The ankle of a powered prosthesis is turned by a two-row chain. This wheel brings the chain's pull to the ankle shaft: 110 Nm at the peak, in both directions.

Take the shaft's 28 mm shoulder as zero and measure inward along the axis.
- The wheel sits on a hexagon, 20.97 mm across flats, with turned corners 23.8 mm across.
- The chain is a heavy 04CH-2, pitch 6.35 mm, inner width 3.1 mm, bushes 3.3 mm across, plates 6.02 mm high, with its rows at 1.4 and 8.7 mm. An 8-tooth pinion drives the wheel at 3.75:1.
- A bearing's inner ring, 20 mm bore, begins at 7.55 mm. So does its fixed outer ring, 28.2 mm inside and 32 mm outside. The fixed boss around that bearing is 38 mm across and begins at 8.55 mm.
- The case leaves 72 mm across for wheel and chain.

Mass matters, as the leg is carried. Five a year.

Eight teeth at 3.75:1 call for thirty here, on a pitch circle of 60.7 mm. With the chain on, that makes 66.8 mm and leaves 2.6 mm to the case.

At 110 Nm the two rows share 110 / 0.0304 = 3.6 kN. I turn the wheel from quenched and tempered 42CrMo4, mill the teeth and broach the hub.

The teeth as drawn aren't right yet. Their flanks have a radius of 6.35 mm, where ISO 606 gives 12.7 to 28.5 mm for thirty teeth and this bush. So they run to a point at 63.0 mm across, short of the 63.5 mm turned, and a worn chain would climb and jump them sooner. The gaps must be redrawn to ISO 606 before any are milled; the pitch circle and the turned diameter can stay.

The second row lies at the same height as the fixed bearing boss, so the wheel is dished: a 49 mm recess clears the 38 mm boss by 5.5 mm. That leaves a 7 mm web, which carries nearly the whole length of the hexagon. The hub is only 27.5 mm across and thin at the corners, and the web backs it there. It ends 0.1 mm short of the bearing.

The bore's corners have a 0.8 mm radius, which the shaft's turned corners clear. Six 7 mm holes, each opposite a flat, save mass and leave 5 mm of metal to the flat and 4.4 mm to the groove between the rows.

The part in FreeCAD (millimetres):

```python
"""Ankle sprocket. Z runs inward along the axis; the shaft's 28 mm shoulder, the brief's zero, lies at Z = 15.45."""

import math
import FreeCAD as App
import Part
from FreeCAD import Vector

ORIGIN, AXIS = Vector(0, 0, 0), Vector(0, 0, 1)


def polar(radius, angle, about=(0, 0)):
    return about[0] + radius * math.cos(math.radians(angle)), about[1] + radius * math.sin(math.radians(angle))


def ring(diameter, count, start=0):
    return [polar(diameter / 2, start + 360 * k / count) for k in range(count)]


def chain_stage(small, large, pitches):
    """Two sprockets, with the distance between their shafts at which a new chain is taut.

    Returns the large pitch radius, the free run in pitches and the angle at which the chain leaves."""
    r1, r2 = [CHAIN_PITCH / 2 / math.sin(math.pi / n) for n in (small, large)]
    span = 2 * r2
    for _ in range(30):
        lean = math.asin((r2 - r1) / span)
        run = (pitches - (small + large) / 2 - (large - small) * lean / math.pi) / 2
        span = math.hypot(run * CHAIN_PITCH, r2 - r1)
    return r2, run, 90 + math.degrees(lean)


LEAN = 3
CHAIN_PITCH = 6.35
CHAIN_HEIGHT = 6.02
HEAVY_LINKS = (5.2, 7.3, 8.8)
MIDDLE_LARGE = 40
_, MIDDLE_RUN, MIDDLE_TOP = chain_stage(8, MIDDLE_LARGE, 46)
OUTPUT_Z = 20.5
TOOTH_WIDTH, TOOTH_TIP, TOOTH_TAPER, TOOTH_SEAT = 2.8, 1.5, 0.4, 1.7
OUTPUT_ROWS = [OUTPUT_Z - HEAVY_LINKS[1] / 2, OUTPUT_Z + HEAVY_LINKS[1] / 2]

SMALL, LARGE = 8, 30
PITCH_RADIUS, LAST_RUN, LAST_TOP = chain_stage(SMALL, LARGE, 42)
WAYS = (86.5, 76.5)  # the directions from the output to the second shaft, and on to the first
first_turn = WAYS[1] + 180 + MIDDLE_TOP
second_turn = first_turn + MIDDLE_RUN * 360 / MIDDLE_LARGE
chain_phase = (WAYS[0] + 180 + LAST_TOP - second_turn) * SMALL / 360 % 1
output_turn = WAYS[0] + 180 + LAST_TOP + (LAST_RUN - chain_phase) * 360 / LARGE

COVER_Z = 23
THRUST_FLOAT = 0.1
LEAD_IN = 0.3
ROOF = 30
SPROCKET_HEX, SPROCKET_SEAT = 21, OUTPUT_ROWS[0] - TOOTH_WIDTH / 2
WEB = 7  # the ankle's thicker web backs its thin hub
HUB_D = 27.5
HEX_CORNER = 0.8  # radius in the corners of every hub on an output shaft; the shaft's turned corners clear it
LIGHTENING = (ring(38, 6, 30), 7)  # one opposite each flat of the hexagon


def polygon(points):
    return Part.Face(Part.makePolygon(points + points[:1]))


def spin(section):
    """Revolves a section of (diameter, height) points about Z."""
    return polygon([Vector(d / 2, 0, z) for d, z in section]).revolve(ORIGIN, AXIS, 360)


def hex_mouth(flats):
    return flats / math.cos(math.pi / 6) + 2 * LEAD_IN


def hex_bore(flats, mouth, bottom, corner):
    """A broached hexagon, countersunk past its corners at the mouth."""
    corners = [Vector(x, y, mouth) for x, y in ring(2 * flats / math.sqrt(3), 6)]
    prism = polygon(corners).extrude(Vector(0, 0, bottom - mouth))
    prism = prism.makeFillet(corner, [e for e in prism.Edges if e.BoundBox.ZLength > 1])
    radius = hex_mouth(flats) / 2
    return prism, Part.makeCone(radius, 0, radius, Vector(0, 0, mouth))


def tip_diameter(teeth):
    return CHAIN_PITCH / math.sin(math.pi / teeth) + 2 * TOOTH_TIP - 8 / teeth


def row_section(teeth, z):
    """One row of teeth as turned: it narrows toward the tips."""
    tip, half = tip_diameter(teeth), TOOTH_WIDTH / 2
    return [(tip - 4, z - half), (tip, z - half + TOOTH_TAPER), (tip, z + half - TOOTH_TAPER), (tip - 4, z + half)]


def tooth_gaps(teeth, z0, z1):
    """Tooth gaps with round seats for the chain's bushes, the first one on the X axis."""
    pitch_radius, opening = CHAIN_PITCH / 2 / math.sin(math.pi / teeth), 30 + 90 / teeth
    root = polar(TOOTH_SEAT, 90 + opening, (pitch_radius, 0))
    bend = polar(CHAIN_PITCH, 90 + opening, root)
    flank = [polar(CHAIN_PITCH, opening - 90 + turn, bend) for turn in (0, 15, 30)]
    left = [Vector(x, y, z0) for x, y in flank]
    right = [Vector(x, -y, z0) for x, y in flank]
    point = Vector(pitch_radius + 4, 0, z0)
    outline = Part.Wire([
        Part.Arc(left[0], Vector(pitch_radius - TOOTH_SEAT, 0, z0), right[0]).toShape(),
        Part.Arc(*right).toShape(),
        Part.LineSegment(right[2], point).toShape(),
        Part.LineSegment(point, left[2]).toShape(),
        Part.Arc(left[2], left[1], left[0]).toShape(),
    ])
    gap = Part.Face(outline).extrude(Vector(0, 0, z1 - z0))
    return [gap.rotated(ORIGIN, AXIS, 360 * k / teeth) for k in range(teeth)]


def sprocket_section():
    groove, top = 2 * PITCH_RADIUS - CHAIN_HEIGHT - 1, OUTPUT_ROWS[1] + TOOTH_WIDTH / 2
    recess, floor, hub_top = round(2 * PITCH_RADIUS) - 12, SPROCKET_SEAT + WEB, COVER_Z - THRUST_FLOAT
    return [(0, SPROCKET_SEAT), *row_section(LARGE, OUTPUT_ROWS[0]), (groove, OUTPUT_ROWS[0] + TOOTH_WIDTH / 2), (groove, OUTPUT_ROWS[1] - TOOTH_WIDTH / 2),
            *row_section(LARGE, OUTPUT_ROWS[1]), (recess, top), (recess, floor), (HUB_D, floor), (HUB_D, hub_top), (0, hub_top)]


wheel = spin(sprocket_section())
wheel = wheel.cut(tooth_gaps(LARGE, SPROCKET_SEAT - 1, ROOF))
wheel = wheel.rotated(ORIGIN, AXIS, output_turn - LEAN)

for tool in hex_bore(SPROCKET_HEX, SPROCKET_SEAT, ROOF, HEX_CORNER):
    wheel = wheel.cut(tool)

points, diameter = LIGHTENING
wheel = wheel.cut([Part.makeCylinder(diameter / 2, ROOF - SPROCKET_SEAT, Vector(x, y, SPROCKET_SEAT)) for x, y in points])

result = wheel.removeSplitter()
Part.show(result)
```
